This is the main pivot of a trolley's lifting boom, which swings slowly through 70 degrees. Two fixed plates, each 12 mm thick and bored 30 mm, stand with their inner faces 400 mm apart. Between them turns the boom's cross tube, with a greased bronze bush of 30 mm bore, 33 mm long, just inside each plate. With a full pane straight ahead on the boom the pivot carries 22 kN, half at each end; while the pane is swung aside, one end carries up to 13 kN. The joint must come apart for service with hand tools. Dust and rain reach it. The maker needs 100 a year.

The worse end carries 13 kN. On a bush 33 mm long that is 13,000 / (30 x 33) = 13 MPa, which suits greased bronze at slow speed. From the middle of the bush to the middle of the plate is 23 mm, so the pin bends with 300 N m, or about 113 MPa.

I turn it from hardened shaft steel, then grind and chrome it, since dust wears a soft surface and rain rusts a bare one. The diameter is 29.95 mm, for a sliding fit in plates and bushes.

Its length is 424.6 mm, 0.6 mm more than the distance over the plates. An M8 screw in each end clamps a large washer against the pin, and the spare length keeps the washers from squeezing the plates. With one washer off, the pin pushes out. The 1 mm chamfers guide it through the bushes.

The part in build123d (millimetres):

```python
"""Boom pin."""

import math
from build123d import *

FRONT = (1, 0, 0)
LEFT = (0, 1, 0)
UP = (0, 0, 1)
DOWN = (0, 0, -1)
ON_BASE = (Align.CENTER, Align.CENTER, Align.MIN)
G18, G14 = 9.73, 13.16  # major diameters of the pipe threads G1/8 and G1/4 (ISO 228)
TAP_DRILL = {3: 2.5, 4: 3.3, 5: 4.2, 6: 5, 8: 6.8, 10: 8.5, 16: 14, 20: 18.5, 24: 22, G18: 8.8, G14: 11.8}


def tan(angle):
    return math.tan(math.radians(angle))


def hole(at, along, d, depth, kind="drilled", drilled=0):
    """A drilled, tapped, reamed or bored hole. A blind one is drilled on to the depth `drilled`, and ends in the drill's point."""
    return {"at": at, "along": along, "d": d, "depth": depth, "kind": kind, "drilled": drilled}


def at(x, y, z, axis=UP, across=None):
    """A place whose Z lies along axis, and its X along across."""
    return Location(Plane((x, y, z), x_dir=across or (FRONT if abs(tuple(axis)[0]) < 0.5 else LEFT), z_dir=axis))


BOOM_RAIL = (40, 80, 6)
PIN_D, EYE_PIN_D, PIN_PLAY, PIN_FLOAT = 30, 25, 0.05, 0.6
PIN_SCREW = (8, 16)
PIN_THREAD = 15
PIN_DRILLED = 20
BUSH_FLANGE = (44, 3)
SIDE_PLAY = 0.5
LUG_GAP = 42
LUG_T = 10
HEAVY_T = 12
CLEVIS_WIDTH = LUG_GAP + 2 * LUG_T
PIVOT_LUG_Y = 200
BOOM_GAP = 160
TIP_BOSS_LENGTH = BOOM_RAIL[0] + 4
PIVOT_TUBE_LENGTH = BOOM_GAP - 2 * (BUSH_FLANGE[1] + SIDE_PLAY)
FORK_V = 58
KNUCKLE_V = FORK_V + HEAVY_T + BUSH_FLANGE[1]
FORK_TOP_V = KNUCKLE_V + PIVOT_TUBE_LENGTH + BUSH_FLANGE[1] + 2 * SIDE_PLAY
FORK_HEIGHT = FORK_TOP_V + HEAVY_T - FORK_V
REAR_WIDTH = 60
REAR_AXLE_D = 20
YOKE_D = 50
REAR_INNER = YOKE_D / 2 + 0.5
REAR_AXLE_LENGTH = 2 * (REAR_INNER + REAR_WIDTH + 0.3)


def stepped(steps, chamfer=0.8):
    """Outside of a stepped shaft from (diameter, end) pairs, with every outer corner chamfered."""
    points, start = [], 0
    for k, (d, end) in enumerate(steps):
        first, last = k == 0 or steps[k - 1][0] < d - 2 * chamfer, k == len(steps) - 1 or steps[k + 1][0] < d - 2 * chamfer
        points += [(d - 2 * chamfer, start), (d, start + chamfer)] if first else [(d, start)]
        points += [(d, end - chamfer), (d - 2 * chamfer, end)] if last else [(d, end)]
        start = end
    return points


def pin_holes(length):
    return [hole((0, 0, z), along, PIN_SCREW[0], PIN_THREAD, "tapped", PIN_DRILLED) for z, along in ((0, UP), (length, DOWN))]


PINS = {"boom": (PIN_D - PIN_PLAY, 2 * (PIVOT_LUG_Y + HEAVY_T) + PIN_FLOAT), "tilt": (PIN_D - PIN_PLAY, BOOM_GAP + 2 * TIP_BOSS_LENGTH + PIN_FLOAT),
        "king": (PIN_D - PIN_PLAY, FORK_HEIGHT + PIN_FLOAT), "eye": (EYE_PIN_D - PIN_PLAY, CLEVIS_WIDTH + PIN_FLOAT), "axle": (REAR_AXLE_D - PIN_PLAY, REAR_AXLE_LENGTH)}
RELIEF = 3  # width of the groove at a thread's end


def drill(holes):
    """Cuts the holes in the part that is being built."""
    for h in holes:
        with Locations(at(*h["at"], h["along"])):
            Cylinder(h["d"] / 2, h["depth"], align=ON_BASE, mode=Mode.SUBTRACT)
            if h["drilled"]:
                core = (TAP_DRILL[h["d"]] if h["kind"] == "tapped" else h["d"]) / 2
                Cylinder(core, h["drilled"], align=ON_BASE, mode=Mode.SUBTRACT)
                with Locations((0, 0, h["drilled"])):
                    Cone(core, 0, core / tan(59), align=ON_BASE, mode=Mode.SUBTRACT)


def half_section(points):
    """The sketch to revolve, from (diameter, z) points."""
    with BuildSketch(Plane.XZ, mode=Mode.PRIVATE) as section:
        with BuildLine():
            Polyline([(d / 2, z) for d, z in points], close=True)
        make_face()
    return section.sketch


def turned(shape, holes=(), reliefs=()):
    outside, inside = shape
    with BuildPart() as part:
        revolve(half_section(outside + (inside[::-1] or [(0, outside[-1][1]), (0, 0)])), Axis.Z)
        for d, z in reliefs:
            revolve(half_section([(d, z), (2 * d, z), (2 * d, z + RELIEF), (d, z + RELIEF)]), Axis.Z, mode=Mode.SUBTRACT)
        drill(holes)
    return part.part


kind = "boom"

d, length = PINS[kind]

result = turned((stepped([(d, length)], 1), []), pin_holes(length))
```
